This part holds a print head square on the end of a sliding bar, 5 mm from a wall, and must take any knock before the nozzles do; 300 a year. From the nozzles' middle (x across, z up, mm), the head's nose is 44 by 38 and reaches 7.7 forward of its flange, which has M3 holes at x ±29, z ±15 and a hole and slot for 3 mm pins at x ±29, z 0. The bar's end, at x 58, has M4 threads at z ±7 and a hole and notch for 3 mm pins at z ±15. A floor at z -50 sends up M4 screws 11 long at x -23 and 47; a cover, inside x -38 to 62 and below z 59, has M3 screws at x -38, z -35 and 45; a nozzle cap needs M3 threads at x 0, z ±28. The slide can push with 40 N.

The nose length settles the thickness. With the flange seated on the back of an 8 mm plate, the nozzles end 0.3 mm behind its front, so a flat wall never reaches them: it meets the bar's two screw heads first, which stand 2.2 mm in front of the plate, with the nozzles still 2.5 mm off. The window is 45 by 39 mm, 0.5 mm clear all round, so the nose never does the locating. It leaves one knock untaken: a nail or lump small enough to enter the window, and more than 2.5 mm proud of the wall, can strike the nozzles first. The ink needs that opening, so anything over 2 mm proud must come off the wall before the slide runs out.

Location comes from four pressed 3 mm dowels, in holes reamed to 2.98 mm: two for the bar, two for the head. The screws then only clamp.

I mill it from 6061 flat bar, which stays light on the slide and holds threads. The plate is 100 by 109 mm to fill the cover. The floor's M4 threads run up the 8 mm edge, 13 mm deep, with 2 mm of metal on each side; the cover's M3 threads enter the side edge. The bar's screws pass through plain 4.5 mm holes, because a 2.2 mm button head still fits in the 5 mm gap. The two top corners are chamfered 2 mm.

The model, in build123d:

```python
"""Head plate. It stands before the nozzles and takes a knock for them. Two dowels square it to the slide bar, and two more the print head to it. Here x is measured from the plate's middle, so the nozzles' middle lies at x -12; y 0 is the front, and the wall lies toward +y."""

from build123d import *

X = Vector(1, 0, 0)
Y = Vector(0, 1, 0)
Z = Vector(0, 0, 1)
SIDES = (-1, 1)
CUT = Mode.SUBTRACT
PITCH = {3: 0.5, 4: 0.7, 5: 0.8, 6: 1, 8: 1.25}  # ISO metric coarse
TAP_DRILL = {3: 2.5, 4: 3.3, 5: 4.2, 6: 5, 8: 6.8}
CLEAR = {3: 3.4, 4: 4.5, 5: 5.5, 6: 6.6, 8: 8.5}
DOWEL_TIGHT = 2.98
SLIDE_T = 8
SLIDE_END_SCREWS = 14
SLIDE_DOWELS = 30
HEAD_W = 100
HEAD_UP = 59
HEAD_DOWN = 50
HEAD_T = 8
NOZZLE_X = -12
NOZZLE = (44, 38)
NOZZLE_SCREWS = (58, 30)
NOZZLE_CAP_SCREWS = 56
HOUSING_PLATE_Z = (-35, 45)
FLOOR_SCREWS = 70


def grid(a, b):
    """The four corners of a hole pattern."""
    return [(i * a / 2, j * b / 2) for i in SIDES for j in SIDES]


def pair(middle, way, apart):
    return [Vector(middle) + way * (s * apart / 2) for s in SIDES]


def at(point, way=Z, across=None):
    """A place whose z lies along way, and whose x along across."""
    return Plane(origin=point, z_dir=way, x_dir=across or (Y if abs(way.X) > 0.9 else X)).location


NOZZLE_SPOTS = [(NOZZLE_X + x, -HEAD_T, z) for x, z in grid(*NOZZLE_SCREWS)]
NOZZLE_DOWEL_SPOTS = pair(X * NOZZLE_X, X, NOZZLE_SCREWS[0])
SLIDE_END_SPOTS, SLIDE_DOWEL_SPOTS = (pair(X * (HEAD_W - SLIDE_T) / 2, Z, apart) for apart in (SLIDE_END_SCREWS, SLIDE_DOWELS))
FLOOR_SPOTS = pair((0, -HEAD_T / 2, -HEAD_DOWN), X, FLOOR_SCREWS)
HOUSING_LEFT = [(-HEAD_W / 2, -HEAD_T / 2, z) for z in HOUSING_PLATE_Z]


def block(xs, ys, zs, mode=Mode.ADD):
    with Locations((sum(xs) / 2, sum(ys) / 2, sum(zs) / 2)):
        Box(abs(xs[1] - xs[0]), abs(ys[1] - ys[0]), abs(zs[1] - zs[0]), mode=mode)


def span(size, middle=0):
    return middle - size / 2, middle + size / 2


def bosses(points, way, d, length, mode=Mode.ADD):
    with Locations(*[at(p, way) for p in points]):
        Cylinder(d / 2, length, align=(Align.CENTER, Align.CENTER, Align.MIN), mode=mode)


def holes(points, way, d, depth):
    bosses(points, way, d, depth, CUT)


def blind_threads(points, way, d, depth):
    holes(points, way, d, depth)
    holes(points, way, TAP_DRILL[d], depth + 3 * PITCH[d])


def pads(points, way, size, r, depth, mode=Mode.ADD):
    """Rounded rectangles: size is along x (along y on faces that look along x), then across."""
    with BuildSketch(*[Plane(at(p, way)) for p in points]) as outline:
        RectangleRounded(*size, r) if r else Rectangle(*size)
    extrude(outline.sketch, amount=depth, dir=way, mode=mode)


def windows(points, way, size, r, depth):
    pads(points, way, size, r, depth, CUT)


with BuildPart() as plate:
    block(span(HEAD_W), (-HEAD_T, 0), (-HEAD_DOWN, HEAD_UP))
    chamfer(plate.edges().filter_by(Axis.Y).group_by(Axis.Z)[-1], 2)
    windows([X * NOZZLE_X], -Y, (NOZZLE[0] + 1, NOZZLE[1] + 1), 4, HEAD_T)
    holes(NOZZLE_SPOTS, Y, 3, HEAD_T)
    holes(SLIDE_END_SPOTS, -Y, CLEAR[4], HEAD_T)
    holes(SLIDE_DOWEL_SPOTS + NOZZLE_DOWEL_SPOTS, -Y, DOWEL_TIGHT, HEAD_T)
    holes(pair(X * NOZZLE_X, Z, NOZZLE_CAP_SCREWS), -Y, 3, HEAD_T)
    blind_threads(FLOOR_SPOTS, Z, 4, 13)
    blind_threads(HOUSING_LEFT, X, 3, 8)

result = plate.part
```
